This is the pivot on which a mower blade swings, and the owner undoes it at each blade change with a plain flat screwdriver.

It goes up into a brass M4 insert, 8 mm deep, whose face is the datum. The insert's face is 5.7 mm across. The blade is 0.6 mm thick with a 6.5 mm hole, and must stay free to turn and to rattle by some 0.7 mm when the screw is tight. A plate lies 7.3 mm below the datum, and the screw has to come out through an 11.5 mm hole in it.

The blade pulls sideways with 15 N while the disc turns at 2300 rpm, reversing often. Wet grass and sap. 120,000 a year.

Tightening must not pinch the blade, so the screw stops on a shoulder. This is 5.6 mm across and 1.35 mm long, and bears on the brass face. It leaves the 0.6 mm blade 0.75 mm of play.

The head is 10 mm across: it covers the 6.5 mm hole by at least 1.3 mm all round, even with the blade pulled outward, and still passes the 11.5 mm opening. At 2.15 mm thick it ends 3.5 mm below the datum, well clear of the plate. Its edge is rounded, and a slot 1.2 wide and 1.1 deep takes a common screwdriver.

The M4 thread reaches 7.5 mm into the 8 mm insert. A relief 3.1 mm across and 1.1 long under the shoulder gives the thread room to run out, so the shoulder seats flat.

Friction alone would not surely keep the screw from working loose while the disc reverses, and a loose screw throws its blade. So the thread carries a nylon locking patch, which isn't drawn, some 4 mm long and clear of the first two turns. The patch wears with use, so new screws go in with new blades.

It is cold-headed from 304 stainless in two blows, and the thread and relief are rolled, which wastes almost no metal at this number.

The model, in OpenSCAD:

```openscad
// Blade screw.

$fn = 96;

SHOULDER_LONG = 1.3;

// BLADE_SCREW
head = 10;
high = 2.2;
shoulder = 5.6;
long = 7.5;
slot = 1.2;

SLOT_DEEP = 1.1;
RELIEF = [3.1, 1.1];  // diameter, length
ROUND = 1;            // top edge of the head

function arc(x, y, r, from, to, steps = $fn / 4) =
    [for (i = [0:steps]) let (a = from + (to - from) * i / steps) [x + r * cos(a), y + r * sin(a)]];

// An M4 shoulder screw; z = 0 on the shoulder, the thread toward -z.
module blade_screw() {
    top = SHOULDER_LONG + high;
    difference() {
        rotate_extrude()
            polygon(concat(
                [
                    [0, -long],
                    [1.6, -long],
                    [2, -long + 0.4],
                    [2, -RELIEF[1]],
                    [RELIEF[0] / 2, -RELIEF[1]],
                    [RELIEF[0] / 2, 0],
                    [shoulder / 2, 0],
                    [shoulder / 2, SHOULDER_LONG + 0.05],
                    [head / 2, SHOULDER_LONG + 0.05]
                ],
                arc(head / 2 - ROUND, top - ROUND, ROUND, 0, 90),
                [[0, top]]
            ));
        translate([-6, -slot / 2, top - SLOT_DEEP])
            cube([12, slot, 5 - top + SLOT_DEEP]);
    }
}

blade_screw();
```
